- Carries the rotor of a small stepper motor and drives a pinion. Stations are from its rear end.
- Bearings: two, 5 mm bore, 4 mm wide, inner rings Ø7.56 outside, at 0 to 4 and 14 to 18. Both must stop at exact places without loose spacers.
- Rotor: two steel cores of 6.5 mm bore with a ring magnet of 6.6 mm bore between them, from 4.35 to 11.35, pushed on from the rear. The cores are opposite magnetic poles and must not be bridged.
- Pinion: 5 mm bore, slides on by hand. Shaft end at 32; flat 10 mm long, 4.25 mm across.
- Loads: 0.08 N·m, 4.4 N sideways at 27, up to 18 N along the axis, 600 rpm.
- The rotor runs in a gap of 0.05 mm.
- 100,000 a year.

Two magnetic poles sit on one shaft, so it must not carry flux: austenitic stainless 303, which also turns well.

Steps do the work of spacers. The cores pass the rear journal freely, press onto a 6.515 mm seat and stop on a collar at 11.35. The seat's rear end is the rear bearing's shoulder, the collar's front end the other's. The collar is 7.5 mm, just inside the inner ring's 7.56, so it touches nothing that stands still.

Journals are 5.004 mm for a tight bearing. The output end is 4.997 mm, so the pinion slides. Journals and seat are ground true to each other for the sake of the gap, with undercuts of 4.7 mm at the bearings' shoulders to let the wheel run out. A third undercut, 6.3 mm in diameter, runs from 10.75 to 11.35, where the seat meets the collar: without it, a wheel with its edge rounded to 0.2 mm leaves a fillet there, which can hold the front core up to 0.2 mm short of 11.35. The front core still grips over 2.4 of its 3 mm.

At an undercut, bending is at most 4.4 × 11 / 10.2 = 4.7 MPa. Stiffness and fits set the sizes, not strength.

The part in CadQuery (millimetres):

```python
"""Shaft: z = 0 is its rear end, 2 mm in front of the motor's rear face.
REAR_BEARING_AT, ROTOR_AT, ROTOR_END and FRONT_BEARING_AT count from that face, all other stations from the shaft's rear end."""

import math
import cadquery as cq

CAP_L = 4
STACK_L = 11
BODY_L = 2 * CAP_L + STACK_L
PILOT_H = 2
SHAFT_D, SHAFT_OUT, TIP_CHAMFER = 5, 15, 0.2
FLAT_L, FLAT_ACROSS = 10, 4.25
LEAD_IN = 0.3
REAR_POCKET_FLOOR = 0.8  # the motor's rear wall, behind the spring washer that pushes on the rear bearing
SHEET = 0.5
CORE_SHEETS = 6
CORE_BORE, CORE_PRESS = 6.5, 0.015
MAGNET_T = 1
BEARING_W = 4
JOURNAL_D, OUTPUT_D = SHAFT_D + 0.004, SHAFT_D - 0.003  # k5 in the bearings; a 5 mm pinion or pulley slides onto the end
SEAT_D, SEAT_LEAD_ANGLE, COLLAR_D = CORE_BORE + CORE_PRESS, 20, 7.5  # the cores pass the rear journal freely, and stop on the collar
UNDERCUT_D, SEAT_UNDERCUT_D, UNDERCUT_W = 4.7, 6.3, 0.6  # at the bearings' shoulders, and where the seat meets the collar
WAVE_ROOM = 1.2
ROTOR_CLEAR = 0.35  # between the rear bearing and its core
LIP_T = 1  # in front of the front bearing
CORE_L = CORE_SHEETS * SHEET
REAR_BEARING_AT = REAR_POCKET_FLOOR + WAVE_ROOM
ROTOR_AT = REAR_BEARING_AT + BEARING_W + ROTOR_CLEAR
ROTOR_END = ROTOR_AT + 2 * CORE_L + MAGNET_T
FRONT_BEARING_AT = BODY_L + PILOT_H - LIP_T - BEARING_W
SHAFT_L = BODY_L + SHAFT_OUT - REAR_BEARING_AT
COLLAR_AT, COLLAR_END = ROTOR_END - REAR_BEARING_AT, FRONT_BEARING_AT - REAR_BEARING_AT
JOURNAL_END = COLLAR_END + BEARING_W + LIP_T / 2


def tan(angle):
    return math.tan(math.radians(angle))


journal, seat, collar, output, undercut, seat_undercut = (d / 2 for d in (JOURNAL_D, SEAT_D, COLLAR_D, OUTPUT_D, UNDERCUT_D, SEAT_UNDERCUT_D))
section = cq.Workplane("XZ").polyline([
    (0, 0), (journal - LEAD_IN, 0), (journal, LEAD_IN), (journal, BEARING_W - UNDERCUT_W), (undercut, BEARING_W - UNDERCUT_W), (undercut, BEARING_W),
    (seat - LEAD_IN * tan(SEAT_LEAD_ANGLE), BEARING_W), (seat, BEARING_W + LEAD_IN), (seat, COLLAR_AT - UNDERCUT_W),
    (seat_undercut, COLLAR_AT - UNDERCUT_W), (seat_undercut, COLLAR_AT), (collar, COLLAR_AT), (collar, COLLAR_END),
    (undercut, COLLAR_END), (undercut, COLLAR_END + UNDERCUT_W), (journal, COLLAR_END + UNDERCUT_W), (journal, JOURNAL_END),
    (output, JOURNAL_END), (output, SHAFT_L - TIP_CHAMFER), (output - TIP_CHAMFER, SHAFT_L), (0, SHAFT_L)]).close()
flat = (
    cq.Workplane("XY")
    .box(SHAFT_D, SHAFT_D, FLAT_L, centered=(False, True, False))
    .translate((FLAT_ACROSS - SHAFT_D / 2, 0, SHAFT_L - FLAT_L))
)
shaft = section.revolve(360, (0, 0, 0), (0, 1, 0)).cut(flat)

result = shaft
```
